An exoskeleton's lower leg telescopes, and this piece locks it under the patient's weight. Two hand levers pull it against the slider; when they open, a spring pushes it away.

Datum: the middle of the piece's pocket, on the slider's face.

- Slider: aluminium, with cross notches every 5 mm, 2.5 wide, 1.4 deep and 16.5 long, and a lengthwise slot 5.4 mm wide through their middle. A notch lies on the datum's line plus 5 mm at every setting.
- Pocket: 18 mm across, 35 mm along the leg, corner radius 3.2, floor 7.5 mm from the slider.
- Lever studs: M5, at 10.5 mm above and below the middle, through the slot. Stroke 1.5 mm.
- Spring: 5 mm outside, pressing on the middle.
- Load: 1,000 N along the leg, with no reliance on friction.
- 120 a year; locked and opened many times a day.

Since friction may not carry the patient, the plate has ribs that stand in the slider's notches. They are used many times a day, so the plate is C45 steel, milled with ribs and threads in one set-up, then tumbled and blackened.

- The body is 17.9 x 34.9 x 6 mm, 0.1 mm smaller than its pocket. The pocket's end wall takes the load. With 6 mm of thickness, 1.5 mm remains for the stroke.
- Four ribs, 2.4 wide and 1.2 high, stand at 5 and 15 mm each side of the middle. That leaves room for the M5 threads at 10.5 mm and a flat spot for the spring.
- The stroke lifts them 0.3 mm clear of the slider.
- Beside the slot each rib bears on 7.6 mm: 1,000/(4 × 7.6 × 1.2) = 27 MPa in the aluminium.
- The M5 threads run through the full 6 mm.

The part in build123d (millimetres):

```python
"""Clamp plate."""

from functools import cache
from math import atan2, cos, degrees, radians, sin, tan
from build123d import *

ADD = Mode.ADD
CUT = Mode.SUBTRACT


def polar(radius, angle, about=(0, 0)):
    return (about[0] + radius * cos(radians(angle)), about[1] + radius * sin(radians(angle)))


DRILL_POINT = 140
CUTTER_R = 3.2  # inside corners of milled pieces
LOCK_RIB = (2.4, 1.2)
CLAMP, CLAMP_RIBS, SLIDER_NOTCH = (18, 35, 6), (-15, -5, 5, 15), 14
SHANK_STUDS = (-264, -285)
CLAMP_Y = sum(SHANK_STUDS) / 2


def poly(*points):
    face = Face(Wire.make_polygon([(x, y, 0) for x, y in points]))
    return Sketch([face if face.normal_at().Z > 0 else Face(Wire.make_polygon([(x, y, 0) for x, y in points[::-1]]))])


def contour(*points):
    """A closed outline. A point given as (x, y, "arc") is the middle of an arc between its neighbours."""
    edges, points = [], [*points, points[0]]
    for k, (a, b) in enumerate(zip(points, points[1:])):
        if len(b) == 3:
            edges.append(Edge.make_three_point_arc(a, b[:2], points[k + 2]))
        elif len(a) == 2:
            edges.append(Edge.make_line(a, b))
    face = Face(Wire(edges))
    return Sketch([face]) if face.normal_at().Z > 0 else contour(*points[:0:-1])


def rounded(sketch, radius, where=lambda corner: True):
    face = sketch.faces()[0]
    return Sketch([face.fillet_2d(radius, [v for v in face.vertices() if where(v)])])


def rect(x0, x1, y0, y1, radius=0):
    plain = poly((x0, y0), (x1, y0), (x1, y1), (x0, y1))
    return rounded(plain, radius) if radius else plain


def centred(width, height, radius=0, at=(0, 0)):
    return rect(at[0] - width / 2, at[0] + width / 2, at[1] - height / 2, at[1] + height / 2, radius)


def slot(a, b, width):
    way, r = degrees(atan2(b[1] - a[1], b[0] - a[0])), width / 2
    return contour(polar(r, way - 90, a), polar(r, way - 90, b), (*polar(r, way, b), "arc"), polar(r, way + 90, b), polar(r, way + 90, a), (*polar(r, way + 180, a), "arc"))


def layer(sketch, z0, z1, mode=ADD, on=Plane.XY):
    extrude(on.offset(z0) * sketch, amount=z1 - z0, dir=on.z_dir, mode=mode)


def above(z, points, on=Plane.XY):
    return [on.location * Pos(x, y, z) for x, y in points]


def bored(spots, profile):
    """Holes with that (radius, depth) profile. A spot's z points out of the material."""
    tool = Solid.revolve(Face(Wire.make_polygon([(0, 0, 0), *((r, 0, -depth) for r, depth in profile)])), 360, Axis.Z)
    with Locations(*spots):
        add(tool, mode=CUT)


def drilled(spots, d, depth, point=False, angle=DRILL_POINT):
    bored(spots, [(d / 2, 0), (d / 2, depth), (0, depth + point * d / 2 / tan(radians(angle / 2)))])


def lock_ribs(length, rows):
    return Sketch() + [slot((0.5 - length / 2, y), (length / 2 - 0.5, y), LOCK_RIB[0]) for y in rows]


@cache
def make_clamp_plate():
    wide, long, thick = CLAMP
    with BuildPart() as plate:
        layer(centred(wide - 0.1, long - 0.1, CUTTER_R), -thick, 0)
        layer(lock_ribs(SLIDER_NOTCH, CLAMP_RIBS), 0, LOCK_RIB[1])
        drilled(above(0, [(0, y - CLAMP_Y) for y in SHANK_STUDS]), 5, thick)
    return plate.part


result = make_clamp_plate()
```
